- Outer skin of an upright tractor muffler. It joins the two end caps and is the surface the owner sees.
- Datum: the lower cap's outer face. The upper cap's outer face is at 618 mm.
- Inside lies a sleeve, 98 mm outside diameter and 0.5 mm thick, with a 2 mm slit along its whole length that takes the root of the jacket's weld. Its ends turn outward and back over the jacket's ends, leaving room up to 105 mm across and from 2 to 616 mm.
- Each cap is 1.5 mm sheet. Its edge turns in under the jacket's end from outside and stops 3.75 mm from the cap's outer face. At least 2.5 mm of engagement is needed.
- Bending moment at the lower end: up to 160 Nm.
- Exhaust gas inside at up to 650 °C; rain and mud outside. It must stay bright without paint.
- 3,000 a year.

The skin has to stay bright and accept a folded joint at both ends, so I use ferritic stainless 430 sheet. It is cut flat, rolled, welded along one seam and polished.

The bore is 98 mm, to fit the sleeve. The root of the seam's weld lies in the sleeve's slit, so it may be at most 2 mm wide and stand 0.5 mm proud. A 1 mm wall is enough: its section modulus is about π × 49.5² × 1 = 7,700 mm³, so 160 Nm gives 21 MPa.

Each end turns outward through 180° into a hook with a 3 mm straight tail. The gap behind the tail is 1.5 mm, exactly the thickness of the cap's edge, and the two engage over 3 mm. The hooks reach 105 mm across and the piece is 614 mm long, so it nests inside the sleeve's turned ends. The flat blank needs extra length for both hooks. The model shows them folded, but the jacket must come to assembly as a plain tube, since closed hooks would not let in the caps' edges. Its ends are flanged together with the sleeve's, then folded together with the caps' edges.

The model, in FreeCAD:

```python
"""Jacket."""

import FreeCAD as App
import Part
from FreeCAD import Vector

BODY_L = 618
T = 1.5  # the usual sheet and tube wall
JACKET_R, JACKET_T = 50, 1
BORE_R = JACKET_R - T
SEAM_W = 9
HOOK_R = 1.5 * T
HOOK_L = SEAM_W - T - 2 * HOOK_R

inside = JACKET_R - JACKET_T
thickness = JACKET_T

hook, end = BORE_R + HOOK_R - inside, T + HOOK_R
middle = inside + hook
outside = middle + hook
top = BODY_L - end


def line(*points):
    return Part.LineSegment(*[Vector(x, 0, z) for x, z in points]).toShape()


def arc(*points):
    return Part.Arc(*[Vector(x, 0, z) for x, z in points]).toShape()


profile = Part.Wire([
    line((inside, end), (inside, top)),
    arc((inside, top), (middle, top + hook), (outside, top)),
    line((outside, top), (outside, top - HOOK_L)),
    line((outside, top - HOOK_L), (outside - thickness, top - HOOK_L)),
    line((outside - thickness, top - HOOK_L), (outside - thickness, top)),
    arc((outside - thickness, top), (middle, top + hook - thickness), (inside + thickness, top)),
    line((inside + thickness, top), (inside + thickness, end)),
    arc((inside + thickness, end), (middle, end - hook + thickness), (outside - thickness, end)),
    line((outside - thickness, end), (outside - thickness, end + HOOK_L)),
    line((outside - thickness, end + HOOK_L), (outside, end + HOOK_L)),
    line((outside, end + HOOK_L), (outside, end)),
    arc((outside, end), (middle, end - hook), (inside, end)),
])

result = Part.Face(profile).revolve(Vector(0, 0, 0), Vector(0, 0, 1), 360)
Part.show(result)
```
